- Joins a swivelling twin wheel to a suitcase's bottom corner.
- Datum: swivel axis at the housing's underside; x towards the case's side, y towards the zip, z up.
- Shell: bottom wall at z 10, side at x 48, broad face at y −32; corner radius 62, edge radius 52, draft 3°. It passes about 18 mm above the datum. The zip starts at y 54.
- Screws, 3.5 mm tapping, enter 8.1 mm from inside the shell at (−44, 40, 11.3), pointing down; (6.8, 40, 14.9), turned 20° sideways; and (−44, −8.3, 20.8), turned 33° towards the broad face.
- Wheel stem: M6 stud, 15.5 mm long, with an 18 × 1.6 mm washer on each side and an M6 lock nut, ISO 7040.
- Wheels sweep 3 mm below z 0.
- Knock: 50 N sideways, 33 mm below the datum.
- 40 a year.

The seat for a doubly curved corner is what decides here. Printed nylon takes that shape directly: a rounded block of 72 × 67 × 40 mm, from which the shell's form is cut. The seat's radii are 0.4 mm smaller than the shell's, so the housing bears first on the one flat above it, about 39 × 31 mm. The stem stands outside that flat, so the two screws on the curves keep the housing from rocking: they must be tightened until they draw shut the gaps of 0.1 to 0.15 mm there. The seat ends at y 48, 6 mm short of the zip.

A knock of 50 N at 33 mm is 1.65 N m on the stem. The two large washers clamp a 3.8 mm web and spread that load. The lower washer is sunk flush, because the wheels pass close below. The upper one and the nut sit in a 20 mm pocket under the shell. The stud's bore is 6.3 mm.

The three screw pilots are 2.8 mm across and 9.8 mm deep. They point in three directions round the corner, so no single pull draws all of them straight out.

The model, in CadQuery:

```python
"""Right housing. Caps a bottom corner; the spinner's stem is piloted in it and clamped between two large washers."""

import math
import cadquery as cq

WASHER_T = {3: 0.5, 4: 0.8, 6: 1.6}
PRINT_PLAY = 0.3
CASE_W, CASE_H, CASE_FLOOR, SHELL_DEEP, ZIP_GAP = 320, 437, 73, 96, 8
CORNER_R, EDGE_R, DRAFT = 62, 52, 3
SCREW_PILOT_D = 2.8
BACKED_PILOT_L = 9.8
SEAT_RELIEF = 0.4
SPINNER_X = 112
SPINNER_Y = 68
HOUSING_Z, HOUSING_R, HOUSING_SCREW_X, HOUSING_SCREW_DEEP, HOUSING_TURN, HOUSING_ROLL = 63, 19, 68, 24, 20, 30  # screws on the flat, round the corner and round the edge
HOUSING, NUT_SEAT, NUT_POCKET_D, STEM_WASHER_D = (72, 67, 40), 5.4, 20, 18
STUD_D = 6
X, Y, Z = (1, 0, 0), (0, 1, 0), (0, 0, 1)


def wall(angle, along, deep, turn=0, roll=0):
    """A place on a shell's drafted side wall: z points out of the wall, y toward the broad face. turn goes on round the corner, roll round the edge."""
    half = (CASE_H if angle % 180 else CASE_W) / 2
    flat = (
        cq.Location((0, 0, 0), Z, angle)
        * cq.Location((half - CORNER_R, along, 0), Z, turn)
        * cq.Location((CORNER_R - deep * math.tan(math.radians(DRAFT)), 0, deep), Y, -DRAFT)
        * cq.Location(cq.Plane.named("YZ"))
    )
    return flat * cq.Location((0, 0, -EDGE_R), X, -roll) * cq.Location((0, 0, EDGE_R))


SHELL_Z = CASE_FLOOR + CASE_H / 2
EDGE_DEEP = SHELL_DEEP - EDGE_R * (1 - math.sin(math.radians(DRAFT)))
HOUSING_SEATS = [
    wall(270, HOUSING_SCREW_X, HOUSING_SCREW_DEEP),
    wall(270, CASE_W / 2 - CORNER_R, HOUSING_SCREW_DEEP, turn=HOUSING_TURN),
    wall(270, HOUSING_SCREW_X, EDGE_DEEP, roll=HOUSING_ROLL),
]
SHELL_PLANE = cq.Plane.named("XZ", origin=(-SPINNER_X, SPINNER_Y - ZIP_GAP / 2, SHELL_Z - HOUSING_Z))


def shell_form(squarer=0):
    """The solid of a half shell, rim on SHELL_PLANE; squarer gives the seat of a fitting that clears the curves."""
    outline = cq.Sketch().rect(CASE_W, CASE_H).vertices().fillet(CORNER_R - squarer)
    return (
        cq.Workplane(SHELL_PLANE)
        .placeSketch(outline)
        .extrude(SHELL_DEEP, taper=DRAFT)
        .faces("<Y")
        .edges()
        .fillet(EDGE_R - squarer)
    )


def housing_blank():
    """z = 0 is the housing's underside, on the swivel axis."""
    return (
        cq.Workplane("XY", origin=(HOUSING_R - HOUSING[0], -HOUSING_R, 0))
        .box(*HOUSING, centered=False)
        .edges("|Z")
        .fillet(HOUSING_R - 5)
        .faces("<Z")
        .edges()
        .fillet(4)
    )


part = (
    housing_blank()
    .cut(shell_form(squarer=SEAT_RELIEF))
    .faces("<Z")
    .workplane(origin=(0, 0, 0))
    .cboreHole(STUD_D + PRINT_PLAY, STEM_WASHER_D + PRINT_PLAY, WASHER_T[6])
    .cut(cq.Workplane("XY", origin=(0, 0, NUT_SEAT)).circle(NUT_POCKET_D / 2).extrude(HOUSING[2]))
)
for seat in HOUSING_SEATS:
    place = cq.Plane(cq.Location(SHELL_PLANE) * seat)
    part = part.cut(cq.Workplane(place).circle(SCREW_PILOT_D / 2).extrude(BACKED_PILOT_L, both=True))

result = part
```
